A belt idler on a cloth cutter's sharpener turns on this pin, which also anchors a light spring. Heights are from the underside of a 6 mm thick arm. Below it, the idler's oil-soaked bush, 4.01 mm in bore and 8 mm long, has its top at 2.2 mm and needs a removable stop underneath. The idler itself, 7.97 mm in bore, reaches 1 mm higher than the bush. Inside the arm, 3 mm up, runs a sliding rod 4 mm in diameter with a 2.5 mm cross hole that holds the pin; a slot 2.58 mm wide in the arm lets the pin travel with it. A spring hook of 0.3 mm wire pulls sideways with about 1 N at 8.3 mm up. The belt, centred 5.7 mm below the arm, loads the idler with 8 N at about 5,200 rpm. One is used per machine, 2,000 a year.

Every feature is round and on one axis, so the post is turned complete from free-cutting steel and blackened.

The journal is 3.98 mm in diameter, with 8.25 mm between collar and clip groove, so the 8 mm bush turns freely. The groove takes a standard 3.2 mm clip, which lets the idler come off for a new bush. A 6 mm collar keeps the bush at its height and stops 0.1 mm short of the arm, so it does not rub as the slide moves.

Above the collar the shank is 2.52 mm, a press fit in the sliding rod that still passes the arm's slot. The belt pulls 6.7 mm below the rod, so 8 N gives 54 N·mm on the shank, or about 34 MPa. A groove 1 mm wide near the top keeps the spring hook from slipping off.

The part in FreeCAD (millimetres):

```python
"""Short post. z = 0 is its lower end, 12.25 mm below the arm's underside.

BELT_Z, ARM_Z and HOOK_Z are heights in the whole machine; post(0) is this post.
"""

import FreeCAD as App
import Part
from FreeCAD import Vector

DRIVE = 0.02  # press fit: the shank is this much over the sliding rod's cross hole
BELT_Z = (197.7, 190.3)
ARM_Z = 206.9
POST_D = 2.5
HOOK_Z = 215.2

POST_Z = [z - 3.05 for z in BELT_Z]


def post(k):
    """Clip groove, journal, collar, the shank that is pressed through the slide, and a groove for the arm spring."""
    return [(4 - 0.02, 1.3), (3.2, 0.65), (4 - 0.02, 8.25), (6, ARM_Z - POST_Z[k] - 10.3), (POST_D + DRIVE, HOOK_Z - ARM_Z - 0.4), (1.8, 1), (POST_D + DRIVE, 1)]


steps = post(0)
edge = 0.3

cylinders, z = [], 0
for d, length in steps:
    cylinders.append(Part.makeCylinder(d / 2, length, Vector(0, 0, z)))
    z += length

body = cylinders[0].multiFuse(cylinders[1:]).removeSplitter()
ends = [e for e in body.Edges if min(abs(e.CenterOfMass.z), abs(e.CenterOfMass.z - z)) < 1e-4]

result = body.makeChamfer(edge, ends)
Part.show(result)
```
